The crossbar of a balcony bracket is two channels butted end to end, with a threaded bar inside. Two M8 bolts, 100 mm apart and centred on the joint, pull that bar forward with about 6 kN each. We need the piece on the outside that they pull against.

It lies on the channels' front faces, which are 28 mm high with a 13 mm open mouth along the middle. The bolts have 16 mm washers. The bar inside is 150 mm long. A railing bar may press on the outer face, and whatever this piece stands out bows the crossbar by as much, so keep it thin. People will handle it, and it gets wet. Make 10,000 a year.

A 16 mm washer alone would bear on only 1.5 mm of each lip. A flat strip across the joint spreads the pull along both halves and helps to hold them in line.

It is 150 mm long, like the bar inside, and 18 mm high, so it overlaps each lip by 2.5 mm and carries the whole washer. The thickness is 3 mm, which keeps the bow small.

The holes are 9 mm, the usual clearance for M8. They leave 4.5 mm of metal on each side, 1.5 thicknesses, which is enough for clean piercing.

At 10,000 a year it is stamped from 5052-H32 sheet, pierced and blanked in one stroke. The corners are rounded to 2 mm. Tumbling takes off the burrs before it is anodised black.

CAD program (OpenSCAD, mm):

```openscad
// Splice cover.

$fn = 96;

wall = 3;
hole_d = 9;  // M8 clearance, ISO 273 medium
splice_l = 150;
splice_pitch = 100;
cover_h = 18;
cover_r = 2;
splice_holes = [-splice_pitch / 2, splice_pitch / 2];
eps = 0.01;

difference() {
    linear_extrude(wall)
        offset(r = cover_r)
            square([splice_l - 2 * cover_r, cover_h - 2 * cover_r], center = true);

    for (x = splice_holes)
        translate([x, 0, -eps])
            cylinder(d = hole_d, h = wall + 2 * eps);
}
```
